- Holds three copper commutator bars on a motor's shaft, insulated from each other and timed to the winding.
- Datum: its front face, toward the core. The core's end insulator is 0.2 mm in front of it, with a notch 1.1 mm wide and 0.8 mm deep, out to 1.9 mm radius, in line with a tooth.
- The bars are 0.4 mm thick, 5 mm across outside, 108 degrees each, and run from 1.7 to 5.2 mm. One is centred 13 degrees counter-clockwise of the notch, seen from the front.
- Each bar has a tang 1 mm wide at its front end, which runs on to 0.8 mm behind the datum and turns outward there, to 4.6 mm radius. Wires are soldered to it.
- A ring varistor, 6.9 mm in the bore and 0.6 mm thick, sits round the hub and is soldered to the backs of the tangs.
- Brushes start 2.7 mm behind the datum.
- The shaft is 1.99 mm across. 11,900 rpm.

Soldering heats the tangs while the plastic holds them, so I choose glass-filled PPS, which stands that heat. Moulding it straight round the three bars fixes their spacing in the tool and saves fitting them.

Behind the front, the hub is a 4.2 mm core under the bars. A collar 6.8 mm across and 2.2 mm long encloses the root of each tang and the first 0.5 mm of each bar's full width, with 0.9 mm of plastic outside the bar. Spinning pulls each bar outward with only about 0.2 N. Levered over that 0.5 mm, it loads the collar's edge with about 0.2 x 1.75 / 0.5 = 0.7 N, which the plastic bears easily. The collar ends 0.5 mm before the brushes.

A dog on the front face, 0.9 mm wide and 0.8 mm long, enters the notch by 0.6 mm and sets the bars to the teeth. The bore is reamed to 2.02 mm, so the hub slides along the shaft to a gauge before it is bonded. That way the glue takes up the length errors of the stack. A 0.2 mm lead-in helps it on.

The part in FreeCAD (millimetres):

```python
"""Commutator hub. Moulded into the three segments, of a plastic that bears their soldering; z = 0 is the front face of its collar."""

import FreeCAD as App
import Part
from FreeCAD import Vector
from math import cos, radians, sin

PLAY = 0.03  # clearance of a running or locating fit between cut faces, on the diameter
ROTOR_CLOSE_IN = 0.01
LEAD_IN = 0.2
FIELD_ANGLE = 17  # the line through both magnets
ROTOR_BORE = 2.03
ROTOR_SHAFT_D = round(ROTOR_BORE - ROTOR_CLOSE_IN - PLAY, 2)  # plain from both ends up to the core's knurl
GLUED_BORE = round(ROTOR_SHAFT_D + PLAY, 2)
TEETH = (0, 120, 240)
COMMUTATOR_D, COMMUTATOR_L, SEGMENT_T, SEGMENT_ARC = 5, 5.2, 0.4, 108
HUB_D = COMMUTATOR_D - 2 * SEGMENT_T
COLLAR_D, COLLAR_L, TANG_IN = 6.8, 2.2, 0.8  # the collar is moulded round the roots of the segments
DOG_W, DOG_L, DOG_FROM, DOG_TO = 0.9, 0.8, 1.3, 2.5  # the hub's dog enters a notch of the insulator and times the segments to the teeth
TANG_R, TANG_W, TANG_BEND = 4.6, 1, 0.4
BRUSH_ANGLE = 90
SEGMENT_ANGLES = [tooth + BRUSH_ANGLE - FIELD_ANGLE - 60 for tooth in TEETH]  # a gap passes a brush as a tooth passes a magnet's middle

ORIGIN, AXIS = Vector(0, 0, 0), Vector(0, 0, 1)


def half_section(*corners):
    """The face of a round piece, from corners (radius, z)."""
    points = [Vector(r, 0, z) for r, z in corners]
    return Part.Face(Part.makePolygon(points + points[:1]))


def make_tang_section():
    """The half section of a tang, with its bend."""
    inner, outer, root = HUB_D / 2, COMMUTATOR_D / 2, -SEGMENT_T - TANG_BEND - 0.1
    bend_r, bend_z = outer + TANG_BEND, -SEGMENT_T - TANG_BEND  # the middle of both radii of the bend

    def on_bend(radius, angle):
        return Vector(bend_r + radius * cos(radians(angle)), 0, bend_z + radius * sin(radians(angle)))

    a = Vector(inner, 0, root)
    b = Vector(inner, 0, bend_z)
    c = Vector(bend_r, 0, 0)
    d = Vector(TANG_R, 0, 0)
    e = Vector(TANG_R, 0, -SEGMENT_T)
    f = Vector(bend_r, 0, -SEGMENT_T)
    g = Vector(outer, 0, bend_z)
    h = Vector(outer, 0, root)
    edges = [
        Part.LineSegment(a, b).toShape(),
        Part.Arc(b, on_bend(SEGMENT_T + TANG_BEND, 135), c).toShape(),
        Part.LineSegment(c, d).toShape(),
        Part.LineSegment(d, e).toShape(),
        Part.LineSegment(e, f).toShape(),
        Part.Arc(f, on_bend(TANG_BEND, 135), g).toShape(),
        Part.LineSegment(g, h).toShape(),
        Part.LineSegment(h, a).toShape(),
    ]
    return Part.Face(Part.Wire(edges))


def make_segment_root():
    """The part of a copper bar about +x that the collar encloses; z = 0 is the front face of its tang."""
    inner, outer, root = HUB_D / 2, COMMUTATOR_D / 2, -SEGMENT_T - TANG_BEND - 0.1
    back = TANG_IN - COLLAR_L  # behind the collar the bar only lies on the hub
    tang = make_tang_section().rotated(ORIGIN, AXIS, -90).revolve(ORIGIN, AXIS, 180)
    tang = tang.common(Part.makeBox(TANG_R + 1, TANG_W, COMMUTATOR_L, Vector(0, -TANG_W / 2, 1 - COMMUTATOR_L)))
    bar = half_section((inner, root), (outer, root), (outer, back), (inner, back))
    bar = bar.rotated(ORIGIN, AXIS, -90).revolve(ORIGIN, AXIS, 180)
    edge_x = outer * cos(radians(SEGMENT_ARC / 2))  # both long edges are trimmed in one plane
    bar = bar.common(Part.makeBox(COMMUTATOR_D, 2 * COMMUTATOR_D, COMMUTATOR_L, Vector(edge_x, -COMMUTATOR_D, -COMMUTATOR_L)))
    return tang.fuse(bar)


r, mouth = GLUED_BORE / 2, GLUED_BORE / 2 + LEAD_IN
hub = half_section((mouth, 0), (COLLAR_D / 2, 0), (COLLAR_D / 2, -COLLAR_L), (HUB_D / 2, -COLLAR_L),
                   (HUB_D / 2, -COMMUTATOR_L), (r, -COMMUTATOR_L), (r, r - mouth))
hub = hub.rotated(ORIGIN, AXIS, SEGMENT_ANGLES[0] + 60).revolve(ORIGIN, AXIS, 360)
hub = hub.fuse(Part.makeBox(DOG_TO - DOG_FROM, DOG_W, DOG_L, Vector(DOG_FROM, -DOG_W / 2, 0)))

segment = make_segment_root().translated(Vector(0, 0, -TANG_IN))
for angle in SEGMENT_ANGLES:
    hub = hub.cut(segment.rotated(ORIGIN, AXIS, angle))

result = hub
Part.show(result)
```
